A vacuum pump rides inside a lifter's portal, above the beam, with its filter just in front. They need a support. The datum is the middle of its underside; x runs along the beam, and the operator stands at −y.

- The posts' inner faces are at x ±197.5. Their feet give ledges at height 0, from x ±185 outward.
- The beam, 76.2 mm wide, lies 12.7 mm below. A 30 mm round port rises from it at x 158.
- The pump, 7.5 kg, stands on four rubber mounts of 20 mm diameter at x −35 and 135, y ±55. Their M6 studs reach 18 mm down.
- The filter, 1 kg with its gauge, has a flat back at y −66 and its axis at x 95, height 69. Two M5 threads lie in its back at x 81 and 109, height 43.
- Workshop knocks; 150 a year.

One piece of 4.76 mm S235 carries both units: a flat shelf for the pump, and a tongue bent up for the filter.

The shelf is 388 mm long, so it laps each ledge by 9 mm, and 96 mm wide. The mounts stand at ±55 mm, where their long studs pass beside the beam. Ears widen the shelf to 140 mm only there. The pump bends it by 74 N x 370 mm / 4 = 6.8 N·m, or 19 MPa at 96 mm width. A 36 mm hole clears the port by 3 mm all round.

The tongue is 46 mm wide and 57 mm high, with two 5.5 mm holes for the filter's screws. An ear stands only 6 mm beside it, so that gap runs back past the start of the bend as a relief with 2.5 mm radii. The blank is laser-cut, bent once at 6 mm inside radius, then welded in and powder coated with the portal.

The part in build123d (millimetres):

```python
"""Pump shelf."""

from build123d import *

SIDES = (-1, 1)
PLATE = 4.76
FOOT_T = 12.7
LIP_Z = 40
BEAM_W = 76.2
BEAM_Z = LIP_Z + 232
BEAM_TOP = BEAM_Z + BEAM_W / 2
PUMP_PORT_X = 158
POST_Z = BEAM_TOP + FOOT_T
CORNER_R = 6
SHELF_END, SHELF_D, SHELF_WIDE, SHELF_EARS, RELIEF_R = 194, 96, 140, ((-55, -15), (124, 155)), 2.5  # an ear under each rubber mount
SHELF_PORT, TONGUE_W, TONGUE_TOP, PLATE_BEND_R = 36, 46, 57, 6
MOUNTS_X = (-35, 135)
MOUNT_Y = 55
MOUNTS = [(x, side * MOUNT_Y) for x in MOUNTS_X for side in SIDES]
FILTER_X = 95
FILTER_Y = -128
FILTER_Z = LIP_Z + 352
FILTER_L = 62
FILTER_SCREWS, TONGUE_Y = [(x, -26) for x in (-14, 14)], FILTER_Y + FILTER_L + PLATE  # the can is screwed on from behind


def facing(point, normal):
    """A place on a face, with z along the face's outward normal."""
    return Plane(point, z_dir=normal).location


def shelf_outline(front):
    """The shelf's flat part, with the filter's tongue running forward to y = front."""
    left, right = FILTER_X - TONGUE_W / 2, FILTER_X + TONGUE_W / 2
    narrow, wide = SHELF_D / 2, SHELF_WIDE / 2
    with BuildSketch() as outline:
        rear, fore = [[(start, narrow), (start, wide), (end, wide), (end, narrow)] for start, end in SHELF_EARS]
        tongue = [(left, narrow), (left, -front), (right, -front), (right, narrow)]
        Polygon(*[(x, -y) for x, y in [(-SHELF_END, narrow), *rear, *tongue, *fore, (SHELF_END, narrow)]], (SHELF_END, narrow), *(rear + fore)[::-1], (-SHELF_END, narrow), align=None)
        fillet(outline.vertices().filter_by(lambda v: right - 1 < v.X < fore[0][0] + 1 and abs(v.Y + narrow) < 0.1), RELIEF_R)  # the relief beside the tongue's bend
        fillet(outline.vertices().filter_by(lambda v: abs(v.Y - front) > 1 and (round(v.X, 3), round(abs(v.Y), 3)) in [(-SHELF_END, narrow), (SHELF_END, narrow), *rear, *fore, tongue[0]]), CORNER_R)
        with Locations(*MOUNTS):
            Circle(6.6 / 2, mode=Mode.SUBTRACT)
        with Locations((PUMP_PORT_X, 0)):
            Circle(SHELF_PORT / 2, mode=Mode.SUBTRACT)
    return outline.sketch


def quarter_ring(inside, thick):
    with BuildSketch() as bend:
        Circle(inside + thick)
        Circle(inside, mode=Mode.SUBTRACT)
        Rectangle(inside + thick, inside + thick, align=Align.MAX, mode=Mode.INTERSECT)
    return bend.sketch


start = TONGUE_Y + PLATE_BEND_R
with BuildPart() as shelf:
    extrude(shelf_outline(start), PLATE, dir=(0, 0, 1))
    with BuildSketch(Plane.YZ.offset(FILTER_X)) as bend:
        Polygon((start, 0), (start, PLATE), (TONGUE_Y, PLATE), (TONGUE_Y, TONGUE_TOP), (TONGUE_Y - PLATE, TONGUE_TOP), (TONGUE_Y - PLATE, 0), align=None)
        with Locations((start, PLATE + PLATE_BEND_R)):  # the bend replaces the square corner
            Rectangle(PLATE + PLATE_BEND_R, PLATE + PLATE_BEND_R, align=Align.MAX, mode=Mode.SUBTRACT)
            add(quarter_ring(PLATE_BEND_R, PLATE))
    extrude(amount=TONGUE_W / 2, both=True)
    fillet(shelf.edges().filter_by(Axis.Y).group_by(Axis.Z)[-1], CORNER_R)
    with Locations(*[facing((FILTER_X + x, TONGUE_Y, FILTER_Z + z - POST_Z), (0, 1, 0)) for x, z in FILTER_SCREWS]):
        Hole(5.5 / 2, 2 * PLATE)

result = shelf.part
```
